- Four of these stand on a gantry's beams, two at each end of the carriage's travel, as the last mechanical stop behind a shock absorber.
- Datum: the beam's flat top, z up; x = 0 is the face toward the carriage.
- Each carries a rubber-like buffer, 25 mm in diameter, with an M6 stud 10 mm long. Its axis is at z = 60, level with the carriage's base plate.
- Load: the drive at its peak pushes the carriage against two stops, 1,230 N on each, along x at z = 60.
- The stop must not loosen or need adjusting.
- Dusty workshop, indoors.
- Needed: 120 a year.

A push of 1,230 N at 60 mm height wants to tip the stop backward, so the plate stands on edge along the push. It is 20 mm thick with a 68 mm foot. At the foot the stress is 1,230 × 60 / (20 × 68² / 6) = 5 MPa, which leaves plenty for a harder knock.

The back slopes from 20 mm height up to a 14 mm wide top at 72 mm, because the bending moment falls toward the buffer. At the buffer's axis 26 mm of depth remains, enough for a blind M6 thread 12 mm deep with its drill point.

The thread goes into the plate's edge. In 20 mm thickness it keeps 7 mm of steel on each side.

S235 plate is cut by laser, tapped, then welded to the beam, so nothing can shift. The buffer screws in and can be replaced.

The model, in FreeCAD:

```python
"""End stop, drawn lying on its side: y is the brief's z, up from the beam's top; x runs from the face toward the carriage to the back; z goes through the plate's thickness."""

import FreeCAD as App
import Part
from FreeCAD import Vector

X = Vector(1, 0, 0)
PITCH = {4: 0.7, 5: 0.8, 6: 1, 8: 1.25, 10: 1.5, 12: 1.75}
HEAD_Z, HEAD_H = 2000, 200
PAD_T = 12
BEAM_H = 200
BRIDGE_Z = HEAD_Z + HEAD_H + PAD_T
BRIDGE_TOP = BRIDGE_Z + BEAM_H
BLOCK_H = 40
STRIP_T = 10
SEAT_Z = BRIDGE_TOP + STRIP_T
STOP_L, STOP_H, STOP_TOP, STOP_TOE, STOP_T = 68, 72, 14, 20, 20
BUFFER = (25, 20, 6)
BUFFER_STUD = 10
PLATE_T = 20
BASE_Z = SEAT_Z + BLOCK_H


def drill(shape, mouth, d, depth, up):
    return shape.cut(Part.makeCylinder(d / 2, depth, mouth, up * -1))


def drill_blind(shape, mouth, d, depth, up):
    """A hole that ends in the point of a 118 degree drill."""
    shape = drill(shape, mouth, d, depth, up)
    return shape.cut(Part.makeCone(d / 2, 0, 0.3 * d, mouth - up * depth, up * -1))


def core(m):
    return round(m - PITCH[m] + 0.01, 1)


def tap_blind(shape, mouth, m, depth, up):
    shape = drill_blind(shape, mouth, core(m), depth + 3 * PITCH[m], up)
    return drill(shape, mouth, m, depth, up)


BUFFER_Z = BASE_Z + PLATE_T / 2

points = [(0, 0), (STOP_L, 0), (STOP_L, STOP_TOE), (STOP_TOP, STOP_H), (0, STOP_H), (0, 0)]
profile = Part.Face(Part.makePolygon([Vector(x, y, 0) for x, y in points]))
stop = profile.extrude(Vector(0, 0, STOP_T))
stop = tap_blind(stop, Vector(0, BUFFER_Z - BRIDGE_TOP, STOP_T / 2), BUFFER[2], BUFFER_STUD + 2, X * -1)

result = stop
Part.show(result)
```
